Design the housing tube of a brushless motor on the 57 mm square frame. It holds the stator, joins both bearing ends and leads heat away. Torque reaction is 0.35 N m.

Datum: its front face and the motor axis, in mm.

- Front shield: spigot 49.97 x 2.5; four M3 screws at ±14.5 across, ±24.5 up.
- Stator: 49.95 across, put in from the front and bonded, rear end at 40.5. A nose 3 wide reaches 25.5 from the axis on one side, level with it, and must stop it turning.
- Rear plate: 49.08 across, with a lip 51.8 x 1.2, outer face at 88.5.
- At three corners, M3 screws with 5.6 heads, 23.57 out each way, are driven from the rear into the gear case.
- On top: board screws M3 at 14.5, ±13.5 aside, 3.9 deep; connector pegs 1.2 deep in a row at 42.85; an oval grommet for a 10 x 20 slot in a 1.5 panel at 61.5; a cable clip's M4 screw at 79.5, 10.5 aside.

10,000 a year.

Most of what this tube needs runs straight along it: the square, the bore, a groove for the stator's nose and free corners for the long screwdriver. An extrusion in 6063-T6 gives all of that at once and conducts heat well. Sawing, boring, milling, drilling and tapping do the rest.

The corners are recessed 11 mm with a 6 mm radius, so each screw head has over 3 mm to the wall. That leaves 27.2 - 25 = 2.2 mm of wall over the stator at the corners. The nose groove is 3.5 wide and 25.75 deep from the axis.

The bore is 49. It is opened to 50 from the front as far as 40.5 mm, which leaves a shoulder that sets the stator's place. The rear takes the plate by a press of 0.08 mm, with a recess for its lip.

On top, a groove 6 wide and 1.7 deep clears all the pegs in one cut. The wall is sunk 2.7 mm round the grommet's slot to suit its panel groove. Two pairs of shallow grooves run along each side.

CAD program (build123d, mm):

```python
"""Motor body. The motor axis is z, and y points up; the tube's front face lies at z = 6.5, so z is 6.5 more than the brief's places along the tube."""

import math
from build123d import *

MOTOR_SQUARE, MOTOR_L = 57, 95
MOTOR_Z = MOTOR_SQUARE / 2
LEAD_IN = 0.4
SMALL_EDGE = 0.3
TAP_DRILL = {2.5: 2.05, 3: 2.5, 4: 3.3}
DRILL_POINT = 140
SHIELD_T = 6.5
BODY_SCREWS = [(y, z) for y in (-14.5, 14.5) for z in (-24.5, 24.5)]
BODY_THREAD = 8.5
BODY_DRILL = 10.5
BODY_L = MOTOR_L - SHIELD_T
RECESS, RECESS_R, BODY_EDGE_R = 11, 6, 0.8
GROOVES, GROOVE_W, GROOVE_DEPTH = (11, 14.4), 1.6, 1
BODY_BORE, STATOR_SEAT_D, LIP_SEAT_D = 49, 50, 52.2
PLATE_T = 6.5
PLATE_LIP = 1.2
STACK_X, LAMINATIONS, LAMINATION_T = 22, 50, 0.5
STACK_L = LAMINATIONS * LAMINATION_T
NOSE_W, NOSE_R, NOSE_PLAY = 3, 25.5, 0.25  # the insulators' noses run in a groove of the body, and turn the leads to the grommet
BOARD_X = 1.5
BOARD_L = 52.5
BOARD_END = BOARD_X + BOARD_L
BOARD_SCREWS, BOARD_THREAD, BOARD_DRILL = [(21, -13.5), (21, 13.5)], 4.7, 5.6
GROMMET_X = 68
GROMMET_HOLE = 10
GROMMET_RUN = 10  # it is an oval, so much longer than wide, and passes the motor's leads with their plugs on
GROMMET_SINK_D, GROMMET_SINK = 16, 2.7  # thins the wall to the grommet's groove
CLIP_X = 86
CLIP_SCREW_Y = 10.5
LOCK_BACK = 4.65
RELIEF_W, RELIEF_DEPTH = 6, 1.7  # a groove across the motor's top clears the connector pegs


def slope(degrees):
    return math.tan(math.radians(degrees))


def turned(profile):
    """A solid of revolution about z from its half section [(radius, z), ...]."""
    with BuildPart() as part:
        with BuildSketch(Plane.XZ):
            Polygon(*profile, align=None)
        revolve(axis=Axis.Z)
    return part.part


def stepped_hole(plane, steps, mouth=LEAD_IN, point=False):
    """A hole that goes in along the plane's normal: steps are (diameter, depth); it may end in the drill's point."""
    (d, depth), last = steps[0], steps[-1]
    profile = [(0, -1), (d / 2 + mouth, -1), *([(d / 2 + mouth, 0), (d / 2, mouth)] if mouth else []), (d / 2, depth)]
    for (_, top), (d, depth) in zip(steps, steps[1:]):
        profile += [(d / 2, top), (d / 2, depth)]
    return turned(profile + [(0, last[1] + point * last[0] / 2 / slope(DRILL_POINT / 2))]).moved(plane.location)


def tapped_hole(plane, d, thread, drill):
    return stepped_hole(plane, [(d, thread), (TAP_DRILL[d], drill)], mouth=0, point=True)


def corners(sketch):
    """The vertices at which a sketch's outline has a kink."""
    def kinked(vertex):
        ways = [e.tangent_at(0 if (e @ 0 - Vector(vertex)).length < 1e-4 else 1) for e in sketch.edges() if min((e @ t - Vector(vertex)).length for t in (0, 1)) < 1e-4]
        return abs(ways[0].dot(ways[1])) < 0.99
    return [v for v in sketch.vertices() if kinked(v)]


def roof(x, y):
    """A hole's frame on the motor body's top."""
    return Plane((y, MOTOR_Z, x), x_dir=(0, 0, 1), z_dir=(0, -1, 0))


def body_void(d):
    """The bore, with the groove that clocks the stator."""
    with BuildSketch() as void:
        Circle(d / 2)
        RectangleRounded(NOSE_R + NOSE_PLAY, NOSE_W + 2 * NOSE_PLAY, 0.5, align=(Align.MAX, Align.CENTER))
    return void.sketch


def body_section(grooves=True):
    with BuildSketch() as section:
        Rectangle(MOTOR_SQUARE, MOTOR_SQUARE)
        with GridLocations(MOTOR_SQUARE, MOTOR_SQUARE, 2, 2):
            RectangleRounded(2 * RECESS, 2 * RECESS, RECESS_R, mode=Mode.SUBTRACT)
        fillet(corners(section), BODY_EDGE_R)
        if grooves:
            with Locations(*[(y * MOTOR_Z, z * at) for y in (-1, 1) for z in (-1, 1) for at in GROOVES]):
                SlotOverall(2 * GROOVE_DEPTH, GROOVE_W, mode=Mode.SUBTRACT)
    return section.sketch


with BuildPart() as body:
    with BuildSketch(Plane.XY.offset(SHIELD_T)):
        add(body_section())
        add(body_void(BODY_BORE), mode=Mode.SUBTRACT)
    extrude(amount=BODY_L)
    add(stepped_hole(Plane.XY.offset(SHIELD_T), [(STATOR_SEAT_D, STACK_X + STACK_L - SHIELD_T)]), mode=Mode.SUBTRACT)
    add(stepped_hole(Plane.YX.offset(-MOTOR_L), [(LIP_SEAT_D, PLATE_LIP)], mouth=0), mode=Mode.SUBTRACT)
    add(stepped_hole(Plane.YX.offset(PLATE_LIP - MOTOR_L), [(BODY_BORE, PLATE_T)], mouth=SMALL_EDGE), mode=Mode.SUBTRACT)
    add([tapped_hole(Plane((*at, SHIELD_T)), 3, BODY_THREAD, BODY_DRILL) for at in BODY_SCREWS], mode=Mode.SUBTRACT)
    add([tapped_hole(roof(x, y), 3, BOARD_THREAD, BOARD_DRILL) for x, y in BOARD_SCREWS], mode=Mode.SUBTRACT)
    for wide, depth in ((GROMMET_SINK_D, GROMMET_SINK), (GROMMET_HOLE, RECESS)):
        with BuildSketch(roof(GROMMET_X, 0)):
            SlotCenterToCenter(GROMMET_RUN, wide)
        extrude(amount=depth, mode=Mode.SUBTRACT)
    with BuildSketch(roof(BOARD_END - LOCK_BACK, 0)):
        Rectangle(RELIEF_W, MOTOR_SQUARE)
    extrude(amount=RELIEF_DEPTH, mode=Mode.SUBTRACT)
    add(stepped_hole(roof(CLIP_X, CLIP_SCREW_Y), [(4, RECESS)], mouth=0), mode=Mode.SUBTRACT)

result = body.part
```
